Cover for the outside of a robot's thigh, one shape for left and right. It hides screws and cable caps and gives people a smooth surface to brush against.

The thigh plate's outer face is the datum. The plate is 122 mm wide with round ends, and its two joint axes are 450 mm apart.

Requirements:
- Stay within the plate's outline.
- Rest on supports 25 mm high at each axis, each with two M3 threads 36 mm apart across the plate. A 52 mm disc goes on top and hides the hole edges.
- Clear, at each axis, a cap with a flange 102 mm across and 4 mm high, screw heads out to 99.5 mm across and 7 mm high, and above them a cone from 86 mm across at 4 mm to 56 mm at 25 mm.
- Withstand knocks and daily wiping; painted surface.
- 200 a year.

This is a long, shallow, open shell with no detail inside, which is what vacuum forming makes well at 200 a year. ABS takes knocks and paint. The sheet starts at 2.5 mm and I count on 2 mm after drawing.

The caps underneath are cones, so the cover's sides lean too, at about 46°. Its ends shrink from a 61 mm radius at the plate to 33 mm at the top. At the height of the screw heads the inside radius is 50.9 mm against their 49.8 mm, so they just clear. The same lean lets the shell leave its tool freely.

The ends are 27 mm high outside, 25 mm inside, and so rest on the supports. Between the joints nothing stands up, and the cover drops to 18 mm over ramps that begin 55 mm from each axis. That makes the draw shallower. Edges are rounded to 4.5 mm.

The rim is trimmed 0.4 mm above the plate, so that the cover bears on its supports and doesn't rattle on its edge. Four 3.4 mm holes take the screws.

The part in CadQuery (millimetres):

```python
"""Link cover."""

import math
import cadquery as cq

THIGH = 450
CLEAR = {2: 2.4, 2.5: 2.9, 3: 3.4, 4: 4.5, 5: 5.5, 6: 6.6, 8: 9, 10: 11}

DRUM_D = 122
LINK_COVER_T = 2
LINK_COVER_POST = 25
LINK_COVER_GAP, LINK_COVER_LOW, LINK_COVER_RAMP, LINK_COVER_TOP_R = 0.4, 18, (55, 90), 33
LINK_COVER_H = LINK_COVER_POST + LINK_COVER_T


def link_cover_body(inset, bottom):
    slope = (DRUM_D / 2 - LINK_COVER_TOP_R) / LINK_COVER_H
    radius = lambda z: DRUM_D / 2 - slope * z - inset * math.hypot(1, slope)
    ramp = [(LINK_COVER_RAMP[0], LINK_COVER_H), (LINK_COVER_RAMP[1], LINK_COVER_LOW)]
    top = [(-80, LINK_COVER_H), *ramp, *[(THIGH - x, z) for x, z in ramp[::-1]], (THIGH + 80, LINK_COVER_H)]
    low, high = radius(bottom), radius(LINK_COVER_H + 2)

    profile = (
        cq.Workplane("XZ")
        .polyline([(-80, -10), *[(x, z - inset) for x, z in top], (THIGH + 80, -10)])
        .close()
        .extrude(80, both=True)
        .edges("|Y")
        .filter(lambda e: 0 < e.Center().x < THIGH)
        .fillet(20)
    )
    # the rim of the top is rounded, all the way round
    return (
        cq.Workplane("XY", origin=(THIGH / 2, 0, bottom))
        .slot2D(THIGH + 2 * low, 2 * low)
        .workplane(offset=LINK_COVER_H + 2 - bottom)
        .slot2D(THIGH + 2 * high, 2 * high)
        .loft(ruled=True)
        .intersect(profile)
        .edges("not |Y")
        .filter(lambda e: e.Center().z > LINK_COVER_LOW - LINK_COVER_T - 1)
        .fillet(4.5 - inset)
    )


cover = link_cover_body(0, LINK_COVER_GAP).cut(link_cover_body(LINK_COVER_T, -4))

result = (
    cover.copyWorkplane(cq.Workplane("XY", origin=(THIGH / 2, 0, LINK_COVER_H)))
    .rarray(THIGH, 36, 2, 2)
    .hole(CLEAR[3], LINK_COVER_T + 1)
)
```
